- Upper clamp for a drone's four arms, which lie on a plate below; the electronics sit between the arms.
- Datum: centreline; x to the right, y to the tail, in mm, mirrored left and right.
- M3 arm screws: (47.4, −53.3), (32.6, −43.0), (44.5, 34.9), (31.9, 22.0). They locate the arms.
- Short pillars, 5.5 across, stand on top at (30.5, 12), with M3 screws from below. They tie the rear arms to a top plate.
- Motor wires run close under the part and over it.
- Boards 44 wide, from y −46 to 39.5, must lift straight out.
- Round collars of 4 radius stand at (19.2, −55.5). Each has a flat heel at this level, from x 12.2 to 22.7, with its face at y −51.5. The heel bears on this part, which keeps an antenna from swinging into a propeller.
- From y 37 back, power leads and a capacitor cross this level.
- Load: up to 258 N upward at each outer arm screw.
- One per drone, 200 a year.

The boards must lift out and the tail must stay open for the leads, so the plate becomes a U. Two side rails clamp the arms, and the opening between them is 51.2 mm wide, which leaves 3.6 mm beside each edge of the boards.

One bar in front joins the rails and braces the front arms. Only 5.5 mm is free there, between the collars and the boards, so the bar is 4.9 mm wide with 0.3 mm on each side. The rear arms get their brace from the top plate, through the two short pillars.

I cut it by laser from 2.5 mm 7075-T6. The arm holes are drilled to 3.1 mm for location, with 7 mm radius lobes round the outer ones, where the load is highest. The pillars' screws are countersunk from below, so that no head rubs on the motor wires passing underneath. The wires that pass over the plate bend round its edges with less than 1 mm to spare, and vibration could cut their insulation on an edge left sharp by the laser. So the whole outline is chamfered by 0.5 mm, above and below. Between the chamfers the bar keeps a flat face 1.5 mm high, on which the collars' heels bear.

The model, in build123d:

```python
"""Main plate. Clamps the four arms round the electronics bay. Its bar braces the front pair; the top plate braces the rear pair."""

import math
from build123d import *

M3_HOLE = 3.3
ROOT_HOLE = 3.1  # drilled close, so that its two screws locate an arm
COUNTERSINK = 6.8  # ISO 10642 M3
PLATE_T = 2.5
EDGE_BREAK = 0.5  # spares the insulation of the motor wires that bend round the outline
FRONT_MOTOR, FRONT_ANGLE = (155.5, -129), -35
REAR_MOTOR, REAR_ANGLE = (137, 129), 45.5
ROOT_LOBE = 7
ROOT_SCREWS = (132, 150)
BODY_HALF = 23.5
SHORT_STANDOFF_AT = (30.5, 12)  # beside the rear arm's root
BAY_HALF, CROSS_BAR_Y = 25.6, (-51.2, -46.3)  # the main plate's opening, and the bar ahead of it
WAIST_X = 33
WAIST_Y = (-28, 8)
SIDES = (-1, 1)
FLIP = Rot(180, 0, 0)
ARMS = [Pos(side * x, y) * Rot(0, 0, angle if side > 0 else 180 - angle)
        for (x, y), angle in ((FRONT_MOTOR, FRONT_ANGLE), (REAR_MOTOR, REAR_ANGLE)) for side in SIDES]
TOWARD_WAIST = (-1, 1, 1, -1)


def on_arm(arm, inward, across=0, z=0):
    """A point of an arm: inward from its motor, and across toward the body's waist."""
    return tuple((ARMS[arm] * Pos(-inward, across * TOWARD_WAIST[arm], z)).position)


def pairs(*places):
    return [(side * x, y) for x, y in places for side in SIDES]


ROOT_HOLES = [on_arm(arm, inward)[:2] for arm in range(4) for inward in ROOT_SCREWS]


def lobe(x, y, radius):
    """A stop of an outline that it wraps round; a plain (x, y, radius) is a rounded corner."""
    return x, y, radius, True


def symmetric(half, axis="y"):
    sx, sy = (-1, 1) if axis == "y" else (1, -1)
    other = [(sx * x, sy * y, *rest) for x, y, *rest in half[::-1]]
    return half + other[other[0] == half[-1]:len(other) - (other[-1] == half[0])]


def contour(stops):
    """A face of straight lines and tangent arcs through corners and round lobes, anticlockwise."""
    count, edges, lines = len(stops), [], []
    wrap = [s[2] if len(s) > 3 else 0 for s in stops]
    at = [Vector(s[0], s[1]) for s in stops]
    for a in range(count):
        b = (a + 1) % count
        span = at[b] - at[a]
        way = span.normalized().rotate(Axis.Z, math.degrees(math.asin((wrap[a] - wrap[b]) / span.length)))
        out = Vector(way.Y, -way.X)
        lines.append([at[a] + out * wrap[a], at[b] + out * wrap[b], way])
    for k, stop in enumerate(stops):
        before, after = lines[k - 1], lines[k]
        if not wrap[k]:
            trim = stop[2] * math.tan(math.radians(before[2].get_angle(after[2])) / 2)
            before[1], after[0] = at[k] - before[2] * trim, at[k] + after[2] * trim
        if (before[1] - after[0]).length > 1e-6:
            edges.append(Edge.make_tangent_arc(before[1], before[2], after[0]))
    edges += [Edge.make_line(a, b) for a, b, _ in lines]
    face = Face(Wire(edges))
    return face if face.normal_at().Z > 0 else -face


def holes(places, diameter):
    """Round holes through the sketch that is being drawn."""
    for x, y in places:
        add(Pos(x, y) * Face(Wire.make_circle(diameter / 2)), mode=Mode.SUBTRACT)


def root_lobe(arm, screw, radius=ROOT_LOBE):
    return lobe(*on_arm(arm, ROOT_SCREWS[screw])[:2], radius)


half = [(BODY_HALF, CROSS_BAR_Y[0], 8), root_lobe(1, 0), (WAIST_X + 1, WAIST_Y[0], 20), (WAIST_X + 3, WAIST_Y[1] - 2, 25),
        root_lobe(3, 0), root_lobe(3, 1, 6.3), (BAY_HALF, CROSS_BAR_Y[1], 2.5)]
with BuildPart() as plate:
    with BuildSketch():
        add(contour(symmetric(half)))
        holes(ROOT_HOLES, ROOT_HOLE)
        holes(pairs(SHORT_STANDOFF_AT), M3_HOLE)
    extrude(amount=PLATE_T)
    chamfer([edge for face in plate.faces().filter_by(Axis.Z) for edge in face.outer_wire().edges()], EDGE_BREAK)
    with Locations(*(Pos(x, y) * FLIP for x, y in pairs(SHORT_STANDOFF_AT))):
        CounterSinkHole(M3_HOLE / 2, COUNTERSINK / 2, counter_sink_angle=90)

result = plate.part
```
